- A pivot for a small sprung arm that presses a belt onto roofing sheet.
- The arm is steel, 5 mm thick, with a 6 mm reamed bore. It swings 7 degrees each way over every step in the sheet.
- It runs beside a 5 mm steel plate that has a through M5 thread at the pivot.
- Load: 5 N at the belt and about 5 N from the spring, at right angles, so 7 N on the pivot.
- It must stay put while the arm rocks, and come out with a plain screwdriver.
- Rain and grit.
- 2,000 a year, two per machine.

Seven newtons is nothing for a 6 mm journal; what matters is that the arm stays free when the pivot is tight. So the journal is 5.4 mm long for a 5 mm arm. Its shoulder seats on the plate, and the arm keeps 0.4 mm of play under the head.

The journal measures 5.94 mm in the 6 mm bore. Below the shoulder is an M5 thread 5 mm long, as deep as the plate, with a relief so that the shoulder seats fully. The 10 mm head keeps the arm on and has a 1.6 mm slot for the screwdriver.

It is turned from 303, which resists rain and cuts freely. Journal and thread come from one chucking, so the shoulder is square to both. Thread locker keeps it from working loose.

CAD program (build123d, mm):

```python
"""Presser pivot."""

import math
from build123d import *

CUT = Mode.SUBTRACT
PITCH = {2: 0.4, 3: 0.5, 4: 0.7, 5: 0.8, 6: 1, 8: 1.25, 10: 1.5, 12: 1.75}
STUB_D = 6
PRESSER_ARM_T = 5


def outline(plane, points, radius=0, inset=0):
    """A sketch of straight sides, with rounded corners."""
    area = sum(a[0] * b[1] - b[0] * a[1] for a, b in zip(points, [*points[1:], points[0]]))
    with BuildSketch(plane) as sketch:
        Polygon(*(points if area > 0 else points[::-1]), align=None)
        if inset:
            offset(amount=-inset, kind=Kind.INTERSECTION)
        if radius:
            fillet(sketch.vertices(), radius)
    return sketch.sketch


def turned(points, mode=Mode.ADD):
    """Revolves a half section of (radius, z) about z."""
    revolve(outline(Plane.XZ, points), Axis.Z, mode=mode)


def block(x, y, z, mode=Mode.ADD):
    with Locations((x[0], y[0], z[0])):
        Box(x[1] - x[0], y[1] - y[0], z[1] - z[0], align=Align.MIN, mode=mode)


def stud(m, shoulder, tip, pitch=None):
    """Half section of a threaded end, from its shoulder to its tip, with relief and chamfer."""
    pitch = pitch or PITCH[m]
    root, step = m / 2 - 0.7 * pitch, math.copysign(pitch, tip - shoulder)
    return [(root, shoulder), (root, shoulder + 2 * step), (m / 2, shoulder + 2 * step), (m / 2, tip - 0.7 * step), (root, tip)]


journal = PRESSER_ARM_T + 0.4
thread = 5

r = STUB_D / 2 - 0.03
with BuildPart() as axle:
    turned([(0, -thread), *stud(5, 0, -thread)[::-1], (r, 0), (r, journal), (5, journal), (5, journal + 1.5), (4, journal + 2.5), (0, journal + 2.5)])
    block((-6, 6), (-0.8, 0.8), (journal + 1.2, journal + 3), CUT)

result = axle.part
```
